The depth actuator of a seed planter pushes on a swinging steel beam. A pair of ears on the beam, one each side, holds the pin at the actuator's lower end. Design the ear; two are needed a year.

- Beam: rectangular tube, 25 mm wide and 15 mm high, with 3 mm outside corners, mild steel.
- Pin: 5 mm in diameter, crosswise, 10.5 mm above the beam's top face.
- Actuator eye: 24 mm wide and 14 mm in diameter. It turns about 18° on the pin over the actuator's full stroke.
- Force: 300 N at most, up or down, shared by the two ears.
- The ears sit just above the soil, in dust and damp.

Each ear takes 150 N through a 5 mm pin. In 3 mm plate the bearing pressure is 150 ÷ (5 × 3) = 10 MPa, so thickness is set by handling and welding more than by strength. I use laser-cut S235, which welds to the beam.

Placed flat against the beam's sides, the two ears stand 25 mm apart and leave the 24 mm eye 0.5 mm each side. Each laps 10 mm down the side, past the tube's 3 mm corner and onto its flat, where a weld can hold.

The foot is 20 mm long and the plate tapers to 14 mm at the top, with 6 mm corners. The hole is 5.3 mm and has 5.3 mm of metal above it.

CAD program (build123d, mm):

```python
"""Lift lug: the ear, drawn flat with x along the beam, y up and its thickness along z.

The beam's top face lies at y = 81.5 and the pin at x = 144, y = 92.
"""

from build123d import *

BEAM = (25, 15)
ARM_Z = 74
LIFT_Y = 144
LIFT_LOW_Z = 92
LIFT_T = 3
LIFT_EYE = 8
LIFT_PIN_D = 5
BEAM_UNDER = ARM_Z - BEAM[1] / 2


def outline(points, plane=Plane.XY):
    """A closed sketch through corners (u, v) or (u, v, radius)."""
    with BuildSketch(plane) as sketch:
        with BuildLine():
            Polyline(*[p[:2] for p in points], close=True)
        make_face()
        for u, v, r in (p for p in points if len(p) == 3):
            fillet(sketch.vertices().sort_by_distance((u, v, 0))[0], r)
    return sketch.sketch


def plate(corners, thickness, holes):
    """A flat piece from its corners and its holes (u, v, diameter)."""
    with BuildPart() as piece:
        extrude(outline(corners), amount=thickness, dir=(0, 0, 1))
        for u, v, d in holes:
            with Locations((u, v)):
                Hole(d / 2)
    return piece.part


top = LIFT_LOW_Z + LIFT_EYE

result = plate([(LIFT_Y - LIFT_EYE - 2, BEAM_UNDER + 5), (LIFT_Y + LIFT_EYE + 2, BEAM_UNDER + 5), (LIFT_Y + LIFT_EYE - 1, top, 6), (LIFT_Y - LIFT_EYE + 1, top, 6)], LIFT_T, [(LIFT_Y, LIFT_LOW_Z, LIFT_PIN_D + 0.3)])
```
